- Covers the hub nut of a mower's drive wheel and keeps grass out of the wheel. It comes off by hand tool to reach the nut.
- Heights count outward from the wheel's inner face.
- The wheel's web lies between 14.5 and 18 mm. It has four slots at 90 degrees, 10.4 mm wide, from 78.8 to 82.4 mm radius.
- The tyre's lip surrounds the cap with a bore of 166 mm, from 33 to 36 mm height, and has a notch for a screwdriver, 10 mm wide and in line with one of the slots. Six keys, 60 degrees apart, hold the tyre in the rim.
- Nut and shaft end reach 30.7 mm height; the washer under the nut is 24 mm across.
- Nothing may stand out beyond 50 mm.
- Sun, rain, knocks from kerbs. The mower needs two: 40,000 a year.

It has to hold through knocks yet come off without breaking, so I use snaps that release under a pull. ASA keeps its colour in the sun and bends enough for them.

Four arms pass through the slots and catch under the web with 0.7 mm. Their barbs slope at 45 degrees on the holding side, so a screwdriver at the edge draws them out. An arm 2 mm thick and 15 mm long then strains by 1.5 x 2 x 0.7 / 15² = 0.9%. Four feet between the arms stand on the web's outer face, so the cap is held both ways with about 0.05 mm of play.

As drawn, in line with a slot, the tyre's notch leads the screwdriver onto an arm, where the cap's edge stands out by only 0.3 mm: too little to lift it by. So I ask the tyre's designer to have it fitted one key, 60 degrees, further round in the rim, which changes no mould. The notch then lies between a foot and an arm, where I keep the cap's edge free, and the blade gets under the full 2.4 mm of the wall. The wheel's assembly drawing has to show this place, as the keys also let the tyre in with its notch at a slot.

The cap is 165 mm across with a 2.4 mm wall. Its middle rises to 39 mm, which clears the shaft end by 6 mm inside. The face is dished, and five raised spokes stiffen it.

The model, in FreeCAD:

```python
"""Wheel cap."""

import math

import FreeCAD as App
import Part
from FreeCAD import Vector

THIN_CORNER_R = 1.2
WHEEL_W = 36
CAP_R = 82.5
SPOKES = 5
WEB_Z, HUB_TOP = 14.5, 18
HOOK, HOOK_LAND_Z = 0.8, WEB_Z - 1.3  # the cap's barbs

ORIGIN, Z_AXIS = Vector(0, 0, 0), Vector(0, 0, 1)


def tan(degrees):
    return math.tan(math.radians(degrees))


def outline(points, radius=None):
    """A closed wire through points in space; radius rounds the corners of a {corner: radius}."""
    points = [Vector(*p) for p in points]
    if not radius:
        return Part.makePolygon(points + points[:1])
    edges = []
    starts, ends, arcs = [], [], []
    for k, p in enumerate(points):
        r = radius.get(k, 0)
        if not r:
            starts.append(p)
            ends.append(p)
            arcs.append(None)
            continue
        a = (points[k - 1] - p).normalize()
        b = (points[(k + 1) % len(points)] - p).normalize()
        half = a.getAngle(b) / 2
        start = p + a * (r / math.tan(half))
        end = p + b * (r / math.tan(half))
        middle = p + (a + b).normalize() * (r / math.sin(half) - r)
        starts.append(start)
        ends.append(end)
        arcs.append(Part.Arc(start, middle, end).toShape())
    for k in range(len(points)):
        if arcs[k]:
            edges.append(arcs[k])
        edges.append(Part.LineSegment(ends[k], starts[(k + 1) % len(points)]).toShape())
    return Part.Wire(edges)


def section(points, radius=None):
    """Half section of a round piece, as (r, z), to be revolved about z."""
    return Part.Face(outline([(r, 0, z) for r, z in points], radius))


def between(*wires):
    """The solid that runs straight from each outline to the next."""
    return Part.makeLoft(list(wires), True, True)


def rectangle(x, y, length, width, z):
    a, b = length / 2, width / 2
    return outline([(x - a, y - b, z), (x + a, y - b, z), (x + a, y + b, z), (x - a, y + b, z)])


def block(x, y, length, width, z0, z1, draft):
    """A block of that size at z0, which narrows by its draft toward z1."""
    less = abs(z1 - z0) * tan(draft)
    return between(rectangle(x, y, length, width, z0), rectangle(x, y, length - 2 * less, width - 2 * less, z1))


def softened(solid, radius):
    """The solid with the edges round its highest face rounded."""
    highest = max(solid.Faces, key=lambda f: f.CenterOfMass.z)
    return solid.makeFillet(radius, highest.OuterWire.Edges)


def cap_body(depth):
    """The wheel cap as one solid, at a depth under its face."""
    top = WHEEL_W + 0.5
    face = [(0, top + 2.5), (19 - depth / 3, top + 2.5), (30 - depth / 3, top - 4), (38, top - 3.8),
            (52, top - 6.2), (66 + depth / 3, top - 10.5), (78.5 + depth / 3, top)]
    corners = {5: THIN_CORNER_R + depth}
    if depth:
        edge = [(CAP_R - depth, top - depth), (CAP_R - depth + 0.3, top - 22)]
        corners.update({6: 0.5, 7: 0.5})
    else:
        edge = [(CAP_R - 0.8, top), (CAP_R, top - 1), (CAP_R + 0.1, top - 7), (78.5, top - 7), (68.5, top - 15)]
    profile = section([(r, z - depth) for r, z in face] + edge + [(0, edge[-1][1])], corners)
    body = profile.revolve(ORIGIN, Z_AXIS, 360)

    def rim(z, out):
        return outline([(39 - out, -9 - out, z), (77, -13.5 - out, z + 0.6),
                        (77, 13.5 + out, z + 0.6), (39 - out, 9 + out, z)], {0: 6 + out, 3: 6 + out})

    spoke = between(rim(top - 12 - depth, 7.5 - depth * 0.55), rim(top - 2 - depth, -depth * 0.55))
    if depth:
        spoke = softened(spoke, THIN_CORNER_R)
    spokes = [spoke.rotated(ORIGIN, Z_AXIS, k * 360 / SPOKES) for k in range(SPOKES)]
    return body.fuse(spokes).removeSplitter()


skirt = WHEEL_W - 6.5
cap = cap_body(0).cut(cap_body(2.4)).removeSplitter()

# four snap arms through the wheel's web, whose barbs slope so that the cap pulls off, and four feet on it
# between arm and foot the wall's edge stays free for a screwdriver, which the tyre's notch leads there once the tyre sits one key further round
back = CAP_R - 0.2
hook = Part.Face(outline([(r, -5, z) for r, z in [
    (back - 2, skirt + 1), (back, skirt + 1), (back, WEB_Z + 0.05), (back + HOOK, WEB_Z + 0.05 - HOOK),
    (back + HOOK, HOOK_LAND_Z), (back - 0.6, WEB_Z - 4.5), (back - 1.7, WEB_Z - 4.5)]]))
arm = hook.extrude(Vector(0, 10, 0)).common(block(CAP_R, 0, 12, 10, skirt + 1, WEB_Z - 5, 1))
foot = block(CAP_R - 1.3, 0, 2, 12, skirt + 1, HUB_TOP, 0.7)
arms = [arm.rotated(ORIGIN, Z_AXIS, 90 * k) for k in range(4)]
feet = [foot.rotated(ORIGIN, Z_AXIS, 45 + 90 * k) for k in range(4)]
cap = cap.fuse(arms + feet).removeSplitter()

result = cap
Part.show(result)
```
